A bilge pump hangs from a flat bracket over the keel of a small boat, and needs a support under each end of the bracket.

- The hull's inner face is ASA and rises 4° to each side from the keel.
- The bracket's underside lies level, 29 mm above the keel. It is 4 mm thick and 24 mm long fore and aft, with a screw hole 48 mm to each side of the centre line.
- The pump's body between the supports is 60 mm in diameter.
- A drain fitting begins 34 mm aft of the pump's centre.
- The pump weighs 0.33 kg, must come off for cleaning, and stands in water at times.
- Two per boat, 40 a year.

A short bevelled block is enough. It is ripped from ASA slab with the saw set to the hull's 4°, so that it bonds flat to the bottom and moves with it in the heat.

At 30 mm wide and centred under the screw, it begins 33 mm from the centre line, which leaves 3 mm beside the pump. Its height falls from 26.7 mm on the inner side to 24.6 on the outer. The length of 40 mm carries the whole 24 mm bracket and stays 14 mm clear of the drain.

A 3.2 mm pilot hole, 14 mm deep, takes a 4.2 × 16 tapping screw, which reaches 12 mm into the block below the bracket. The hole is central, so one piece turned round serves the other side.

The model, in CadQuery:

```python
"""Pump bed."""

import math
import cadquery as cq

PILOT = {2.9: 2.2, 3.5: 2.7, 4.2: 3.2}  # for tapping screws in plastics
WALL = 5
DEPTH, DEADRISE = 290, 4  # a wide, nearly flat bottom gives the stability that a swimmer on the rail needs
SOLE_TOP = -256
BEARER_W = 30
PUMP_SCREW_X = 48
PUMP_BED_L = 40


def tan(angle):
    return math.tan(math.radians(angle))


def keel_line(x):
    """Height of the bottom's inner face. Heights count from the hull's upper edge; the bracket's underside lies at SOLE_TOP, 29 above the keel."""
    return WALL - DEPTH + abs(x) * tan(DEADRISE)


def bearer(x, top, length, pilot=0):
    """A batten that is bevelled to lie on the bottom, x to port of the keel. Its top lies on z = 0."""
    half = BEARER_W / 2
    batten = (
        cq.Workplane("XZ")
        .polyline([(-half, keel_line(x - half) - top), (half, keel_line(x + half) - top), (half, 0), (-half, 0)])
        .close()
        .extrude(length / 2, both=True)
    )
    if pilot:
        batten = batten.faces(">Z").workplane(origin=(0, 0, 0)).hole(pilot, 14)
    return batten


def make_pump_bed():
    return bearer(PUMP_SCREW_X, SOLE_TOP, PUMP_BED_L, PILOT[4.2])


result = make_pump_bed()
```
